The single front caster of a floor-washing robot needs a mount under the frame, in plain view and in spray; 150 a year. On the swivel axis, with heights from the floor, the caster has a 40 mm ball race whose top seats at 60 mm, an M10 stem rising 25 mm from there with a lock nut 11.4 mm high, and a fork and wheel that turn below 53.4 mm. The frame plate's underside is at 92 mm, with four M5 screws coming down on a 46 mm square through spacers 10 mm across and 22 mm long, and the caster carries up to 550 N on a wheel that trails 18 mm.

The spacers end at 70 mm, so the block fills the height between them and the fork: 62 × 62 × 18 mm, from 54 to 72 mm. The stem's nut then stands in the gap under the plate.

A recess 42 mm wide and 6 mm deep in the underside seats the ball race and shields it from spray. Above it, 12 mm of steel takes the stem through a 10.5 mm hole. Each spacer sits in a 2 mm deep seat, which keeps it in place while the block is offered up.

The trailing wheel tilts the block with 550 × 18 = 9.9 N m. Across 46 mm that is 215 N on a pair of M5 screws.

I mill it from 303 flat bar, which cuts easily and, passivated, stands the wet. The front face has two shallow 4 mm holes.

The part in CadQuery (millimetres):

```python
"""Front caster block. z = 0 is its underside, 54 mm above the floor; the front is -y."""

import cadquery as cq

SIDES = (-1, 1)
CASTER_BLOCK = 62
CASTER_BLOCK_H = 18
CASTER_BOLTS = [(x, y) for x in (-23, 23) for y in (-23, 23)]
SPACER_SEAT = 2

half = CASTER_BLOCK / 2
bore = cq.Workplane("XY").circle(42 / 2).extrude(6)
front_holes = (
    cq.Workplane("XZ", origin=(0, -half, 0))
    .pushPoints([(s * 23, 6) for s in SIDES])
    .circle(4 / 2)
    .extrude(-2)
)

result = (
    cq.Workplane("XY")
    .rect(CASTER_BLOCK, CASTER_BLOCK)
    .extrude(CASTER_BLOCK_H)
    .edges("|Z")
    .fillet(3)
    .cut(bore)
    .faces(">Z")
    .workplane(origin=(0, 0, CASTER_BLOCK_H))
    .hole(10.5)
    .faces(">Z")
    .workplane(origin=(0, 0, CASTER_BLOCK_H))
    .pushPoints(CASTER_BOLTS)
    .cboreHole(5, 10.2, SPACER_SEAT)  # seats for the spacers
    .cut(front_holes)
)
```
